Please stop the battery from rattling in a small floor robot. The 200 g pack lies in a well with a flat door below it, and the space between them is 1.4 mm.

Take the point on the door's upper face under the pack's middle as datum, x along the pack.
- The pack is 70 long and 36.8 wide, centred over the datum.
- It touches downward along two round cells, at 9.2 mm on either side of the middle line. Between them its underside is up to 1.5 mm higher, and outside them it curves up.
- Screw bosses stand on the door from x ±37.8 outward.

The part must take up the tolerance of the pack and come away with the door. It stays dry, and warms with the cells. We need 100,000 a year.

A soft sheet does this without any tool but a steel-rule die. I choose 2 mm foam: in a 1.4 mm space it is squeezed by 30%, which holds the pack and still leaves some give for a thick or thin one.

The pad is 58 x 28.8 mm. Its width reaches 14.4 mm from the middle, 5.2 mm beyond each line where a cell presses, so both cells stay on it if it is stuck down slightly askew. In length it stops 6 mm short of each end of the pack and well clear of the screw bosses. Corners of 3 mm radius are less likely to lift than square ones. It is bonded to the door.

The part in CadQuery (millimetres):

```python
"""Battery pad. ."""

import cadquery as cq

THIN_FOAM = 2
PACK_HALF = 35
PACK_WIDTH = 36.8

thickness = THIN_FOAM

result = (
    cq.Workplane("XY")
    .rect(2 * PACK_HALF - 12, PACK_WIDTH - 8)
    .extrude(thickness)
    .edges("|Z")
    .fillet(3)
)
```
